In a repeating pipette this piece carries the pawl that drives a toothed rack down, once for each press of the button. Heights are from its top face, which a spring pulls up against a ledge at rest.

- Sleeve round it: bore radius 9.44 at the top face, widening by 0.6° downward. It slides 8.5 mm.
- Ledge above: 2 mm thick, with a 6.4 mm hole.
- Button: a socket 4.6 × 4.2 mm with two cut corners, its floor 33.5 above; a 2.2 × 8 tapping screw comes down through that floor.
- Pawl: 3 mm wide, on a 1.5 × 10 pin, 6.8 in front of the axis and 8 below. It hangs down and swings forward by 12°.
- Pawl spring: 2.8 mm outside, 13.5 below, pushing forward from 1.5 in front of the axis.
- The rack, 12 mm in front of the axis, resists with up to 22 N.
- 20,000 a year.

The load sits 12 mm off the axis, so it tries to tip the carrier in its sleeve: 22 × 12 = 264 N mm. A height of 18.5 mm turns that into side forces of about 14 N at top and bottom, which the sleeve can guide. The gap all round is 0.12 mm at rest.

Only the two ends need the full diameter. I make them 2 mm collars, joined by a body 8.2 mm wide, which avoids a thick lump of plastic. A 3.2 mm slit in front takes the pawl between cheeks about 2.4 mm thick at the pin. The pin then bears on them with 22 / (2 × 2.4 × 1.5) = 3 MPa. A small peg on the web behind centres the spring.

The rod passes through the ledge's hole and ends in the button. Two cut corners fix which way it goes in, and its end has a pilot hole for the screw.

PBT with 30 % glass stays stiff and accurate, and injection moulding forms the whole shape, with core pins for the holes.

The model, in build123d:

```python
"""Pawl carrier."""

from math import radians, tan
from build123d import *

DRAFT = 0.6
PAWL_Z = 224
CARRIER_Z = 232
LEDGE_T = 2
SOCKET_H = 3.5
PAWL_Y = -6.8
PAWL_W = 3
PAWL_SEAT = 5.5
CARRIER_R, CARRIER_H, WEB_Y, ROD, ROD_KEY = 9.32, 18.5, -1.5, (4.4, 4), 1.1
RETURN_SPRING = dict(wire=0.7, outer=8, active_coils=10, free_length=40, fitted_length=28)
PILOT_R = 0.9
SCREW_L = 8
PAWL_HOLE_R = 0.78
SPRING_TOP_Z = CARRIER_Z + LEDGE_T + RETURN_SPRING["fitted_length"]
UP = (Align.CENTER, Align.CENTER, Align.MIN)
DOWN = (Align.CENTER, Align.CENTER, Align.MAX)


def lean(height, angle=DRAFT):
    return height * tan(radians(angle))


def prism(plane, points, amount, taper=0, both=False):
    with BuildPart() as part:
        with BuildSketch(plane):
            Polygon(*points, align=None)
        extrude(amount=amount, dir=plane.z_dir, taper=taper, both=both)
    return part.part


def span(u0, u1, v0, v1):
    return [(u0, v0), (u1, v0), (u1, v1), (u0, v1)]


def facing_front(y):
    """The plane (x, z) at y; its normal points to the front."""
    return Plane.XZ.offset(-y)


def rod_outline(play=0):
    """The carrier's rod in plan; two cut corners let it into the button one way only."""
    x, y = ROD[0] / 2 + play, ROD[1] / 2 + play
    return [(x, y), (-x, y), (-x, ROD_KEY - y), (ROD_KEY - x, -y), (x - ROD_KEY, -y), (x, ROD_KEY - y)]


def carrier_slit():
    return prism(facing_front(WEB_Y), span(-PAWL_W / 2 - 0.1, PAWL_W / 2 + 0.1, -CARRIER_H - 1, -2), 10, -DRAFT)


half = [(CARRIER_R + 1, 0), (CARRIER_R + 1, -2), (4.1, -2), (4.1, 2 - CARRIER_H), (CARRIER_R + 1, 2 - CARRIER_H), (CARRIER_R + 1, -CARRIER_H)]
pivot, rod = PAWL_Z - CARRIER_Z, SPRING_TOP_Z + SOCKET_H - CARRIER_Z
with BuildPart() as carrier:
    add(prism(Plane.XZ, half + [(-x, z) for x, z in half[::-1]], CARRIER_R + 1, DRAFT, both=True))
    Cone(CARRIER_R + lean(CARRIER_H), CARRIER_R, CARRIER_H, align=DOWN, mode=Mode.INTERSECT)
    add(carrier_slit(), mode=Mode.SUBTRACT)
    add(prism(facing_front(WEB_Y + 2), span(-1.8, 1.8, 2 - CARRIER_H, -2), -10, -DRAFT), mode=Mode.SUBTRACT)
    add(prism(Plane.XY.offset(-1), rod_outline(), rod + 1))
    chamfer(carrier.edges().group_by(Axis.Z)[-1], 0.3)
    with Locations((0, 0, rod)):
        Cylinder(PILOT_R, SCREW_L - 1.2, align=DOWN, mode=Mode.SUBTRACT)
    with Locations(facing_front(WEB_Y) * Pos(0, pivot - PAWL_SEAT)):
        Cone(1, 0.8, 1.6, align=UP)
    with Locations(Plane.YZ * Pos(PAWL_Y, pivot)):
        Cylinder(PAWL_HOLE_R, 2 * CARRIER_R, mode=Mode.SUBTRACT)

result = carrier.part
```
